Seal the piston of a double-acting air cylinder whose bore is oval.
- Bore: 62 x 36 mm with full round ends and 26 mm of straight side, hard anodised and greased.
- Groove: 5 mm wide, its root an oval of 55 x 29 mm. The piston is one piece, so the seal is stretched over it.
- Pressure: 4 to 6 bar from either side in turn.
- Motion: 54.5 mm of stroke at about 55 mm/s, with a fast snap over the last millimetres.
- At assembly it enters the bore through a 20° taper that opens 0.8 mm a side.
- Dry or lightly oiled shop air.
- One per cylinder, 1,200 a year.

A round ring stretched over an oval groove is held down by its tension at the round ends, but not along the straight sides. This seal is moulded to the oval instead, and air pressure does the pressing. It has two lips, one toward each chamber, so a single ring serves both directions.

Each lip is 0.8 mm thick at its edge and stands 0.45 mm proud of the bore, well within the 0.8 mm of the entry taper. Between the lips the outside drops to 0.3 mm below the bore, so only the two edges rub. The mould parts in this waist, which keeps flash off the lips.

The seal is 4.6 mm wide in its 5 mm groove, so air can get behind a lip. A 1.8 mm web joins the lips to the foot. Nitrile of 80 Shore A stretches over the piston and is stiff enough to stay upright in the groove.

The model, in CadQuery:

```python
"""Piston seal. Moulded to the oval, with a lip toward each chamber."""

import cadquery as cq

BORE_W = 62
BORE_H = 36
PISTON_GLAND = 3.5
LIP_PROUD, LIP_T, LIP_WAIST, LIP_FOOT, LIP_WEB, PISTON_SEAL_W = 0.45, 0.8, 0.3, 1, 1.8, 4.6  # 80 Shore A

half, root = PISTON_SEAL_W / 2, BORE_H / 2 - PISTON_GLAND
tip = BORE_H / 2 + LIP_PROUD
side = [(root, half), (root + LIP_FOOT, half), (root + PISTON_GLAND / 2, LIP_WEB / 2), (tip - LIP_T, half), (tip, half)]
section = [*side, (BORE_H / 2 - LIP_WAIST, 0), *[(y, -z) for y, z in reversed(side)]]
reach = (BORE_W - BORE_H) / 2

straight = cq.Workplane("YZ").polyline(section).close().extrude(reach, both=True)
end = (
    cq.Workplane("YZ", origin=(reach, 0, 0))
    .polyline(section)
    .close()
    .revolve(180, (0, 0, 0), (0, -1, 0))
)

result = straight.union(end).union(straight.mirror("XZ")).union(end.mirror("YZ"))
```
